A rotary table's crank dial is 57 mm across with 150 divisions of 2 minutes of arc, and this part carries the marks beside it that bring the reading down to 15 seconds or finer. It sits on the 23.95 mm neck of an eccentric sleeve and swings the sleeve through 90 degrees when a finger lever, 6 mm thick with a 5 mm pin 9 mm long, is pushed with 30 N at 50 mm from the neck's axis. Back from the dial's end face, the neck has a flat, 1 mm deep, centred at 8.7 mm on the side opposite the lever, and a fixed ring 47 mm across begins at 12.4 mm; the marks are centred 24 degrees round from the lever, oil and chips reach them, and 2,000 are needed a year.

Reading to 15 seconds means splitting a 2-minute division at least eight ways. Thirteen marks stand 2.2 degrees apart, so their 12 spaces cover 11 of the dial's 2.4-degree divisions, and each step reads 120 / 12 = 10 seconds.

The collar is turned from free-cutting steel, then engraved and satin chromed. Its flange is 57 mm across, level with the dial, so the two sets of marks meet edge to edge. The whole is 12 mm long, which leaves 0.2 mm to the dial and to the ring.

Behind the flange a neck 44 mm across and 7 mm long takes the lever. Its wall is 10 mm thick and holds the full 9 mm pin. Opposite, an M4 set screw bears on the sleeve's flat, so the lever's 30 × 0.05 = 1.5 Nm cannot slip the collar round and shift the marks.

CAD program (build123d, mm):

```python
"""Vernier collar: z runs from its back face, 12.2 mm behind the dial's end face, toward the dial; the lever is on +X."""

from math import radians, tan
from build123d import *

EDGE = 0.5  # chamfer of turned edges
TICK_DEPTH = 0.15
NECK_D = 24
DIAL_D, COLLAR_NECK_D, COLLAR_NECK_L, COLLAR_L = 57, 44, 7, 12
LEVER_PIN_D = 5
DIAL_DIVISIONS, VERNIER_DIVISIONS, VERNIER_ANGLE = 150, 12, 24  # a division is 2 minutes of arc, and the vernier reads 10 seconds


def radial(radius, z, angle=0):
    """The place on a cylinder about Z, looking outward."""
    return Rot(0, 0, angle) * Pos(radius, 0, z) * Rot(0, 90, 0)


def section(*corners):
    """The half section of a turned piece, from corners (diameter, z) or (diameter, z, chamfer)."""
    with BuildSketch(Plane.XZ) as sketch:
        Polygon(*[(d / 2, z) for d, z, *_ in corners], align=None)
        for d, z, size in [corner for corner in corners if len(corner) == 3]:
            chamfer(sketch.vertices().sort_by_distance((d / 2, z, 0))[0], size)
    return sketch.sketch


VERNIER_STEP = 360 / DIAL_DIVISIONS * (VERNIER_DIVISIONS - 1) / VERNIER_DIVISIONS
VERNIER_SCALE = [(VERNIER_ANGLE + n * VERNIER_STEP, -2 - (n % 3 == 0)) for n in range(-VERNIER_DIVISIONS // 2, VERNIER_DIVISIONS // 2 + 1)]


def ticks(d, z, marks):
    """The vee grooves of a scale on diameter d, which start at the edge z."""
    half = 2 * TICK_DEPTH * tan(radians(35))
    vee = Face(Wire.make_polygon([(d / 2 - TICK_DEPTH, 0, z), (d / 2 + TICK_DEPTH, -half, z), (d / 2 + TICK_DEPTH, half, z)]))
    return [Solid.extrude(vee, (0, 0, length)).rotate(Axis.Z, angle) for angle, length in marks]


with BuildPart() as collar:
    revolve(section((NECK_D, 0, EDGE), (COLLAR_NECK_D, 0, EDGE), (COLLAR_NECK_D, COLLAR_NECK_L), (DIAL_D, COLLAR_NECK_L, 1),
                    (DIAL_D, COLLAR_L), (NECK_D, COLLAR_L, EDGE)), Axis.Z)
    for angle, d in ((0, LEVER_PIN_D), (180, 4)):
        with Locations(radial(COLLAR_NECK_D / 2, COLLAR_NECK_L / 2, angle)):
            Hole(d / 2, COLLAR_NECK_D / 2)
    add(ticks(DIAL_D, COLLAR_L, VERNIER_SCALE), mode=Mode.SUBTRACT)

result = collar.part
```
